A sheet-metal control box in an excavator cab needs a cover that keeps out rain and can be taken off for service. The datum is the box's open edge.
- The box is 396 × 292 mm outside, with walls 1.5 mm thick.
- M4 nuts sit in its two long walls, 120 mm either side of the middle and 12 mm below the edge. Their flat heads stand 1 mm proud of the wall.
- A foam seal, 6 mm thick, lies on the edge and should be squeezed to 4 mm.
- Aerial feet on the top wall come up to 24 mm below the edge.
- The box hangs upright and is shaken by the machine.
- 20 a year.

To shed water, the cover should reach over the box's walls, so I make it a shallow tray. It is laser-cut from 1.52 mm DC01 steel, bent up on four sides and coated.

Inside, it is 1 mm clear of the walls all round. This is the height of the nuts' heads, so the screws pull the rim against them and don't dent it. Outside it measures 401 × 297 mm.

The rim is 26 mm deep. With the seal squeezed to 4 mm, it covers the top 20.5 mm of the walls and stops 3.5 mm short of the aerials' feet.

Four 4.5 mm holes lie 17.5 mm from the outer face: 1.5 mm of sheet, 4 mm of seal and 12 mm down to the nuts. The lid must be pressed down until they line up, and the screws then hold the seal squeezed.

The model, in build123d:

```python
"""Lid, with its outer face on z = 0 and its rim toward +z. The box's open edge lies at z = 5.52."""

import math
from build123d import *

Y = Vector(0, 1, 0)
LOW = (Align.CENTER, Align.CENTER, Align.MIN)
SIDES = (1, -1)  # either side of the middle
CLEAR = {3: 3.4, 4: 4.5, 5: 5.5, 6: 6.6, 8: 9}
DRILL_POINT = 140
BOX_W = 396
BOX_H = 292
BOX_D, BOX_T, BOX_R = 120, 1.52, 1.52  # depth
LID_D = 26
LID_PLAY = 1
LID_SCREW_X = 120
LID_SCREW_Z = 108
GASKET_GAP = 4
CORNER_GAP, LID_W, LID_H, LID_TOP = 0.2, BOX_W + 2 * (LID_PLAY + BOX_T), BOX_H + 2 * (LID_PLAY + BOX_T), BOX_D + GASKET_GAP + BOX_T


def facing(at, along, across=None):
    """A place at a point, with its z along a direction."""
    return Plane(at, x_dir=across, z_dir=along).location


def hole(at, along, d, depth, lead=0, point=False):
    """Cuts a round hole from a face: lead is the chamfer at its mouth, point leaves the drill's cone."""
    r = d / 2
    mouth = [(r + lead, 0), (r, lead)] if lead else [(r, 0)]
    tip = depth + (r / math.tan(math.radians(DRILL_POINT / 2)) if point else 0)
    half = Face(Wire.make_polygon([(a, 0, b) for a, b in [(0, 0), *mouth, (r, depth), (0, tip)]]))
    add(facing(at, along) * Solid.revolve(half, 360, Axis.Z), mode=Mode.SUBTRACT)


def tray(width, height, depth):
    """Adds a sheet floor on z = 0 with four sides bent up to these outside sizes."""
    bend = BOX_R + BOX_T
    Box(width - 2 * bend, height - 2 * bend, BOX_T, align=LOW)
    for turn, (length, reach) in zip((0, 90, 180, 270), ((width, height), (height, width)) * 2):
        with BuildSketch(Plane.YZ, mode=Mode.PRIVATE) as arc:
            with Locations((reach / 2 - bend, bend)):
                Circle(bend)
                Circle(BOX_R, mode=Mode.SUBTRACT)
                Rectangle(bend, bend, align=(Align.MIN, Align.MAX), mode=Mode.INTERSECT)
        wall = Pos(0, (reach - BOX_T) / 2, bend) * Box(length - 2 * (BOX_T + CORNER_GAP), BOX_T, depth - bend, align=LOW, mode=Mode.PRIVATE)
        add([Rot(0, 0, turn) * extrude(arc.sketch, amount=length / 2 - bend, both=True, mode=Mode.PRIVATE), Rot(0, 0, turn) * wall])


with BuildPart() as lid:
    tray(LID_W, LID_H, LID_D)
    for a in SIDES:
        for b in SIDES:
            hole((a * LID_SCREW_X, b * LID_H / 2, LID_TOP - LID_SCREW_Z), Y * -b, CLEAR[4], BOX_T)

result = lid.part
```
